- Carries a figure's right arm on an upright pivot and swings it 90° from sideways to forward.
- Datum: pivot axis, at this part's underside.
- Pivot above: 36 mm flange, 7.94 × 3 spigot, four M3 screws on a 19 × 19 square.
- Arm: its back is 20 in front of the axis, from 44 outward; grooves 2 deep take 30 mm tenons at 70 and 160.
- An arm bracket hangs below on M3 screws 62, 116 and 170 out, 4 in front of the axis.
- Drive pin: 5 mm, 14 behind the axis, from below; it must pass on turning only.
- Fixed stop, reaching 27 to 43 from the axis: meets a plane 22 outboard at −3° and one 3 behind the axis at 93°.
- It swings through a sheet slot from 6 below to 8 above the datum.
- 30 N on the hand, 461 out, any direction. 20 a year.

Pivot, arm, pin and stop all meet the lever in one level plane, so it can be a single flat plate. I laser-cut it from 5 mm 5052 aluminium; it passes the slot with 6 mm below and 3 above.

The hardest load is 30 N down on the hand. Just outside the flange it gives 30 × 0.44 = 13.2 N m on 42 × 5 mm, or 75 MPa, well under the alloy's yield of about 190. Farther out, where the bracket stiffens it, the plate tapers to 22 mm.

The 8 mm bore is reamed and chamfered to centre the spigot, and all seven M3 holes are tapped, so no nuts stand in the slot.

The pin runs in an open radial slot 5.2 mm wide, which forgives an offset between the two axes. A heel and a tail form the stop faces: 13.8 N m at 32 mm is 430 N. The tenons only locate the arm. Powder coat covers the rest, but not the fits.

The model, in CadQuery:

```python
"""Lever. Lies level in the shoulder's slot; its tenons locate the right arm. The drive pin enters its open slot from the rear, and its heel and tail meet the stop."""

import cadquery as cq

THICK = 5
FACE = 4  # the one printed sheet that the figure and both arms are cut from
PLAY = 0.3  # of a tab in its slot
LEAD_IN = 0.8  # chamfer at the corners of a tab
TAB = 30  # usual width of a tab
SHOULDER_X = 170
CLUTCH_R = 14
RIGHT_X = -132
RIGHT_Y = 24
RIGHT_GAP = 6
RIGHT_ROOT_X = -SHOULDER_X - RIGHT_GAP
SHEET_BACK = FACE - RIGHT_Y  # the back of the front sheet and of the arm, from the axis
LEVER_HUB_R, LEVER_LONG, LEVER_BACK, LEVER_TIP = 19, 180, 42, 22  # length and width at the tip
LEVER_HEEL_X, LEVER_TAIL = -22, (37, -9, 3)  # the two faces that meet the stop; the tail as reach, front and rear edge
BRACKET_SCREWS = [(-x, SHEET_BACK + 16) for x in (62, 116, 170)]  # M3, tapped in the lever
LEVER_TENONS, ARM_MORTISE_DEPTH = (70, 160), FACE / 2  # from the axis
DRIVE_PIN, DRIVE_PLAY, DRIVE_AT = (5, 4), 0.2, (0, CLUTCH_R)  # a steel sleeve screwed to the drive plate's rear lobe
PILOT_D = 8
PIVOT_CHAMFER = 0.5
PIVOT_SCREWS = [(x, y) for x in (-9.5, 9.5) for y in (-9.5, 9.5)]  # M3, tapped in the lever


def outline(corners):
    """A plate through (x, y, radius) corners."""
    plate = cq.Workplane("XY").polyline([c[:2] for c in corners]).close().extrude(THICK)
    for x, y, radius in corners:
        if radius:
            plate = plate.edges(cq.NearestToPointSelector((x, y, THICK / 2))).fillet(radius)
    return plate


def mirrored(corners):
    """The other half of an outline, in running order."""
    return [(-x, y, radius) for x, y, radius in reversed(corners)]


def tab(reach):
    """A tab toward +y with chamfered corners; it stops short of the slot's depth."""
    half, end, lead = TAB / 2, reach - PLAY, min(LEAD_IN, reach / 3)
    return (
        cq.Workplane("XY")
        .polyline([(-half, -PLAY), (half, -PLAY), (half, end - lead), (half - lead, end), (lead - half, end), (-half, end - lead)])
        .close()
        .extrude(THICK)
    )


def drive_slot(mouth):
    """The corners of the open radial slot, toward +y, in which a drive pin runs."""
    half, floor = (DRIVE_PIN[0] + DRIVE_PLAY) / 2, DRIVE_AT[1] - DRIVE_PIN[0] / 2 - 1
    side = [(half + LEAD_IN, mouth, 0), (half, mouth - 2, 0), (half, floor, 2)]
    return [*side, *mirrored(side)]


r, root, mouth, tip = LEVER_HUB_R, RIGHT_ROOT_X - RIGHT_X, LEVER_HUB_R + 4, SHEET_BACK + LEVER_TIP
reach, front, rear = LEVER_TAIL
lever = outline([(-LEVER_LONG, SHEET_BACK, 0), (root, SHEET_BACK, 0), (root + 4, -r, 0), (r, -r, 10), (reach, front, 4), (reach, rear, 1), (r, rear, 4), (r, mouth, 12),
                 *drive_slot(mouth), (LEVER_HEEL_X, mouth, 3), (LEVER_HEEL_X, LEVER_BACK, 2), (root, LEVER_BACK, 12), (-90, tip, 80), (-LEVER_LONG, tip, 4)])
for x in LEVER_TENONS:
    lever = lever.union(tab(ARM_MORTISE_DEPTH).rotate((0, 0, 0), (0, 0, 1), 180).translate((-x, SHEET_BACK, 0)))
lever = (
    lever.faces(">Z")
    .workplane(origin=(0, 0, THICK))
    .hole(PILOT_D)  # H7
    .pushPoints(PIVOT_SCREWS + BRACKET_SCREWS)
    .hole(3)  # M3
)
# the edge at which the pivot's spigot enters
lever = lever.faces(">Z").edges(cq.NearestToPointSelector((0, 0, THICK))).chamfer(PIVOT_CHAMFER)

result = lever
```
